Two posts hold the rear of a micro quadcopter's decks apart. 1,000 posts are needed a year.

- Datum: the lower deck's top face. The upper deck's underside is 23 mm above it.
- An M2 screw comes through each deck on the post's axis and reaches 3 mm into it. The upper one is undone often, to get at the electronics.
- A soft holder slides down over the post from above. Its sleeve is 20 mm long, with a 4.3 mm bore and ribs that leave 3.75 mm; the ribs should be stretched by about 0.25 mm.
- A battery knock on the upper deck presses each post with 11 N.
- Every gram counts, and the craft lands on wet grass.

The sleeve's ribs call for a 4 mm diameter, which is also a stock bar size. The post is therefore turned from 6061-T6 bar, then anodised against the wet.

It is 23 mm long. A 1.6 mm bore, the tapping size for M2, runs right through, which saves a little mass and lets the anodising liquids drain. Each end is threaded 3.7 mm deep for the 3 mm of screw. A 2.4 mm countersink leads the screw in, which helps at the end that is opened often.

Outer edges have 0.3 mm chamfers, so the soft sleeve starts over them without being cut. The end face that remains is 4.6 mm², and 11 N presses on it with only 2.4 MPa.

A round, smooth post could turn with the upper screw as that is undone, and come loose from the lower one. This one therefore has a fine straight knurl from 1.8 to 4.3 mm from each end, still 4 mm across. Fingers hold it there while the lower screw is driven; then the sleeve's ribs grip it, and the holder can't turn, as it sits on both posts. The 25 grooves are 0.2 mm deep and leave 0.8 mm of wall over the threads. They are rolled before the bore is drilled, on bands first turned down to about 3.85 mm, as rolling raises the crests.

CAD program (CadQuery, mm):

```python
"""Column."""

import cadquery as cq

BAY_H = 23
THREAD_D = 2
PITCH = 0.4
THREAD_DEPTH = 3.7
CORE_D = THREAD_D - PITCH
MOUTH_D = 2.4  # countersunk, to lead the screw in
COLUMN_D, COLUMN_CHAMFER = 4, 0.3
KNURL = (1.8, 4.3)  # from each end, under the sleeve's ends: a hold against the screws
KNURL_GROOVES, KNURL_DEPTH = 25, 0.2


column = (
    cq.Workplane("XY")
    .circle(COLUMN_D / 2)
    .extrude(BAY_H)
    .edges("%CIRCLE")
    .chamfer(COLUMN_CHAMFER)
    .faces(">Z")
    .workplane()
    .hole(CORE_D)
)

# an M2 hole in each end
for end in (">Z", "<Z"):
    column = column.faces(end).workplane().cskHole(THREAD_D, MOUTH_D, 90, depth=THREAD_DEPTH)

for start in (KNURL[0], BAY_H - KNURL[1]):
    grooves = (
        cq.Workplane("XY")
        .workplane(offset=start)
        .polarArray(COLUMN_D / 2, 0, 360, KNURL_GROOVES)
        .polygon(4, 2 * KNURL_DEPTH)  # a corner points inward and cuts a 90 degree groove
        .extrude(KNURL[1] - KNURL[0])
    )
    column = column.cut(grooves)

result = column
```
